300 a year, two per drone. A carbon tube, 10 mm outside and 9 mm inside, slides in through the wing tip and locks the wing to the body. We need an end piece by which a crew member can draw it out with bare fingers, and which keeps it from creeping out in flight.

The tube leans 32° from square to the flat tip fin. Its end stops just inboard of the fin. A hook-and-loop pad, 24 mm long, 14 mm high and 2 mm thick, is stuck on the fin's outside, centred 19 mm aft of the tube's axis. Along that axis, the plane of the pad's outer face lies 6.2 mm beyond the tube's end. The fin's slot is 14.1 mm long and 10.6 mm high.

Allow for a 50 N pull by hand. It works outdoors and should stand out from the fin as little as possible.

The piece must fill a round tube at one end and lie flat on a tilted pad at the other. That mix of angles suits printing in PA12, with no tool for 300 a year.

An 8.8 mm plug goes 10 mm into the tube and is glued. At 50 N the glue sees 50 / (π x 8.8 x 10) = 0.18 MPa. The plug is hollow with a 1.4 mm wall. A 9.4 mm neck carries on through the fin's slot.

The tab is 39 x 15 x 3 mm and tilted 32° to the plug, so it lies flat on the pad and covers most of it. Stuck there, it stops the tube from turning or sliding. Peeled off, drawn out 7 mm by its edges and turned half round with the tube, it stands 64° away from the fin, and fingers get behind it. It can't be turned where it lies: its round heel swings 7.5 x sin 64° = 6.74 mm inward and would strike the fin. With 2 mm free, and 1 mm for the half of the pad that stays on the fin, it needs (6.74 - 2 + 1) / cos 32° = 6.8 mm along the tube. It has a 7.5 mm hole near its end.

The part in build123d (millimetres):

```python
"""Pull ring. Glued in the outer end of a leading-edge spar. Its tab lies on hook and loop outside the fin and locks the spar in; peeled off, drawn out 7 mm and turned, it stands out to be pulled."""

import math
from build123d import *

PAD = (14, 24, 2)  # a mated hook-and-loop pad
SPAN = 1219
BODY_W = 244
SWEEP = 32
ROOT_X = BODY_W / 2
SPAR_D = 10
EDGE_SPAR_U = 16
EDGE_SPAR_END = 581
PULL_PLUG = (8.8, 10)
PULL_TAB = (39, 15, 3)
LOW = (Align.CENTER, Align.CENTER, Align.MIN)
HIGH = (Align.CENTER, Align.CENTER, Align.MAX)


def sin(degrees):
    return math.sin(math.radians(degrees))


def cos(degrees):
    return math.cos(math.radians(degrees))


def tan(degrees):
    return math.tan(math.radians(degrees))


def station(x, u):
    """(s, u) where a line parallel to the wing's leading edge, u behind it, crosses the plane x from the aircraft's middle; s runs outward along that edge from the body."""
    return (x - ROOT_X) / cos(SWEEP) + u * tan(SWEEP), u


length, width, thickness = PULL_TAB
out = station(SPAN / 2 + PAD[2], EDGE_SPAR_U)[0] - EDGE_SPAR_END
tab = Plane((0, 0, -out), x_dir=(0, cos(SWEEP), -sin(SWEEP)), z_dir=(0, -sin(SWEEP), -cos(SWEEP)))
with BuildPart() as ring:
    Cylinder(SPAR_D / 2 - 0.3, 3 * out, align=HIGH)
    split(bisect_by=tab.offset(thickness / 2), keep=Keep.BOTTOM)
    Cylinder(PULL_PLUG[0] / 2, PULL_PLUG[1], align=LOW)
    chamfer(ring.edges().group_by(Axis.Z)[-1], 0.5)
    with Locations((0, 0, PULL_PLUG[1])):
        Hole(PULL_PLUG[0] / 2 - 1.4, PULL_PLUG[1])
    with BuildSketch(tab):
        with Locations(((length - width) / 2, 0)):
            SlotOverall(length, width)
        with Locations((length - width, 0)):
            Circle(width / 4, mode=Mode.SUBTRACT)
    extrude(amount=thickness)

result = ring.part
```
